Thirty magnets of a wheel motor need a rotating carrier that closes their magnetic circuit and passes 15 N m to an aluminium hub. Along the axis, with z = 0 at the tyre's middle, the magnets lie from -10 to 16; they are 2.9 mm thick, with their outer faces at radius 53.45 mm and about 1 T in the air gap. The stator inside them has a radius of 50 mm. The carrier enters the hub from the negative side through a 115 mm opening, and the hub's seat, which will be bored to suit, ends at z = 17. A cover reaches in to z = -15. The hub runs warm; yearly need is 200,000.

The flux must pass through the carrier, so it is mild steel. Half a pole, 5.6 mm wide, sends its 1 T sideways through the wall. At 3.5 mm that makes 1.6 T, below the roughly 2 T at which the steel saturates. The ring is turned from tube, which wastes far less metal than solid bar.

Its outside is 114.08 mm, so it passes the 115 mm opening and presses into a 114 mm seat. Aluminium outgrows steel by about 1.1 µm per kelvin on this diameter, so a rise of some 70 K would use up the 0.08 mm. The outside is therefore knurled.

The ring runs from z = -11 to 17 and covers the magnets' full length. A lip 1 mm high at z = 16 stops them all at the same depth and still clears the stator by 2.5 mm. The edge that enters the hub first is chamfered.

The model, in FreeCAD:

```python
"""Back ring."""

import FreeCAD as App
import Part
from FreeCAD import Vector

BACK_RING_R, BACK_RING_Z, RING_LIP = (53.5, 57), (-11, 17), 1  # the magnets stop on the lip
MAGNET_LENGTH = 26
STATOR_Z = 3
RING_PRESS = 0.08

(inner, outer), (low, high) = BACK_RING_R, BACK_RING_Z
outer, lip = outer + RING_PRESS / 2, STATOR_Z + MAGNET_LENGTH / 2
points = [
    (inner, low + 0.4),
    (inner + 0.4, low),
    (outer, low),
    (outer, high - 1),
    (outer - 0.5, high),
    (inner - RING_LIP, high),
    (inner - RING_LIP, lip),
    (inner, lip),
]
profile = Part.makePolygon([Vector(r, 0, z) for r, z in points + points[:1]])
ring = Part.Face(profile).revolve(Vector(0, 0, 0), Vector(0, 0, 1), 360)

result = ring
Part.show(result)
```
